Along each side of a hospital bed's deck, a thin plastic rim needs a stiff support where patients sit. Positions are in mm from the bed's foot face.

- Four upright steel plates, 6 thick, carry the part; their centres are at 103, 1,007, 1,146 and 1,608. Their shoulders lie 20 below the rim's underside.
- The rim screws down at 160, 420, 690, 950, 1,200 and 1,550.
- Two spring reels hang below, each by two screws 64 apart, centred at 555 and 1,377. They pull with up to 55 N.
- A release lever's housing bolts to the outer side by two screws 112 apart, centred at 1,076.5 and 10 below the rim's underside.
- All screws are 4.2 mm thread-forming.
- Worst load: 1.2 kN down, centred at 1,245, from a patient sitting on the edge.
- Wet cleaning. Plastic plugs close both ends of the part after coating. 400 a year.

The sitting load falls in the 462 mm bay between the last two plates. Taken as a simple beam, the bending is 1.2 x 99 x 363 / 462 = 93 Nm. Square S355 tube, 20 x 20 x 1.5 mm, has a section modulus of about 580 mm³, so it sees 160 MPa against 355. It also fills the 20 mm between shoulder and rim exactly, with no packing.

One continuous length of 1,511 mm ends flush with the outer faces of the end plates and ties all four together. It is sawn from stock and drilled in a jig.

Every screw bites straight into the wall through a 3.3 mm pilot: six on top for the rim and four below for the reels. The lever's two pilots are drilled straight through both side walls. Its screws reach only 12 mm into the tube, so they leave the two holes in the inner wall open, and cleaning water could get into the bare inside. The same tube serves both sides of the bed, so it needs these pilots in both walls. The tube is welded to the plates and powder coated with the frame. Then a dab of polyurethane sealant closes each of the two holes in the inner wall.

The model, in OpenSCAD:

```openscad
// Rim tube. Bears the deck's rim where patients sit, two spring reels and a release lever.
//
// X runs from foot to head, Z up; the origin is the tube's middle, 855.5 from the bed's foot face.

$fn = 96;

RAILS = [[125, 985], [1168, 1586]];  // long, short
RAIL_END_PLAY = 2;
SHIM_PACK = 2;
GUIDE_ROLLER = [14, 12];
ROLLER_AT = [8, 59];
GUIDE_SETBACK = ROLLER_AT[0] + GUIDE_ROLLER[0] / 2 + RAIL_END_PLAY;
REEL_SCREW = 32;
CPR_X = 1076.5;
CPR_SCREW = 56;
LIGHT_TUBE = [20, 20, 1.5];
LUG = 6;
RIM_TUBE_SCREWS = [160, 420, 690, 950, 1200, 1550];
TAPPING_PILOT = 3.3;
SIDES = [-1, 1];
eps = 0.01;

module rounded_rectangle(wide, high, radius) {
    offset(r = radius)
        square([wide - 2 * radius, high - 2 * radius], center = true);
}

// Rectangular tube along X about the origin. across: x of screw pilots through both walls; top, bottom: x of screw pilots in one wall.
module tube(section, length, across = [], top = [], bottom = []) {
    wide = section[0];
    high = section[1];
    wall = section[2];
    difference() {
        rotate([90, 0, 90])
            linear_extrude(height = length, center = true)
                difference() {
                    rounded_rectangle(wide, high, 2 * wall);
                    rounded_rectangle(wide - 2 * wall, high - 2 * wall, wall);
                }
        for (x = across)
            translate([x, 0, 0])
                rotate([90, 0, 0])
                    cylinder(h = wide + 2 * eps, d = TAPPING_PILOT, center = true);
        for (x = top)
            translate([x, 0, high / 2 - wall - 1])
                cylinder(h = wall + 1 + eps, d = TAPPING_PILOT);
        for (x = bottom)
            translate([x, 0, -high / 2 - eps])
                cylinder(h = wall + 1 + eps, d = TAPPING_PILOT);
    }
}

RIM_TUBE_X = [
    RAILS[0][0] - GUIDE_SETBACK - SHIM_PACK - LUG,
    RAILS[1][1] + GUIDE_SETBACK + SHIM_PACK + LUG
];
REEL_X = [for (ends = RAILS) (ends[0] + ends[1]) / 2];

middle = (RIM_TUBE_X[0] + RIM_TUBE_X[1]) / 2;

// The lever's pilots pass both walls, so that one tube serves either side; after coating, sealant closes the inner two
tube(
    LIGHT_TUBE,
    RIM_TUBE_X[1] - RIM_TUBE_X[0],
    across = [for (side = SIDES) CPR_X + side * CPR_SCREW - middle],
    top = [for (x = RIM_TUBE_SCREWS) x - middle],
    bottom = [for (x = REEL_X, side = SIDES) x + side * REEL_SCREW - middle]
);
```
